Keeps rain and cleaning spray out of a wheelchair's controller box, 150 boxes a year.
- It lies on the rim of the box's base: 84 x 370 mm outside, 10 mm corner radii, wall 2.5 mm thick.
- The cover closes over it and leaves a gap of 2.4 mm above the rim. The cover's skirt laps 5 mm over the base outside, so only splashes reach the joint.
- Four small tapping screws hold the cover, all at the two short ends and 13 mm either side of the middle. Nothing clamps the long sides.
- The box is opened for repair now and then, and the seal must recover.

With no screws along the 370 mm sides, the seal must close under very little force, or it would lift the cover there. That rules out solid rubber. Closed-cell foam is soft and takes up no water.

I make it 3 mm thick for the 2.4 mm gap, a squeeze of 20 percent. The ring is as wide as the rim, 2.5 mm, and about 880 mm round. If the foam pushes back with 0.05 MPa, the whole seal lifts with 2.5 × 880 × 0.05 = 110 N, or some 28 N per screw. It still touches if the cover bows up by half a millimetre.

It is cut in one piece by laser, so there is no butt joint to leak, and it is bonded to the base so that it stays put when the box is opened.

The part in CadQuery (millimetres):

```python
"""Controller gasket."""

import cadquery as cq

CONTROL_W = 84
CONTROL_L = 370
SHELL = 2.5
SEAL_T = 3


def control_outline(less_by=0):
    w, l = CONTROL_W - 2 * less_by, CONTROL_L - 2 * less_by
    return cq.Sketch().rect(w, l).vertices().fillet(10 - less_by).reset()


def controller_gasket_outline():
    return control_outline().face(control_outline(SHELL), mode="s")


outline = controller_gasket_outline()
thickness = SEAL_T

result = cq.Workplane("XY").placeSketch(outline).extrude(thickness)
```
